Two welded frames of a mattress gluing cell, the conveyor's and the table's, each need a lasting place for a protective earth wire. The wire ends in a ring terminal for M6, 1 mm thick and 12 mm wide at the eye, which an M6 x 12 cap screw clamps. The place is on the flat of a steel tube, 60 or 80 mm square with a 3 mm wall, and the whole frame is coated before the wire is fitted. The hall is dry, and the only load is the screw's pull; 40 are needed a year.

An M6 thread cut straight into a 3 mm wall would have three turns, too few for a screw that must stay tight for years. So I weld on a boss with the thread in it. Mild steel welds to the tube without trouble, and a slice of 20 mm round bar needs only sawing and tapping.

The 20 mm face leaves a 4 mm land all round the terminal's eye. At 15 mm high, the boss keeps that face clear of the weld at its foot. The thread runs right through: the screw passes 1 mm of terminal and uses 11 mm, so it can't bottom. Face and thread are masked when the frame is coated, because paint under the terminal would break the earth path.

CAD program (FreeCAD, mm):

```python
"""Earth boss."""

import FreeCAD as App
import Part
from FreeCAD import Vector

EARTH_BOSS = (20, 15)
THREAD = 6

boss = Part.makeCylinder(EARTH_BOSS[0] / 2, EARTH_BOSS[1])
tapped = Part.makeCylinder(THREAD / 2, EARTH_BOSS[1] + 2, Vector(0, 0, -1))

result = boss.cut(tapped)
Part.show(result)
```
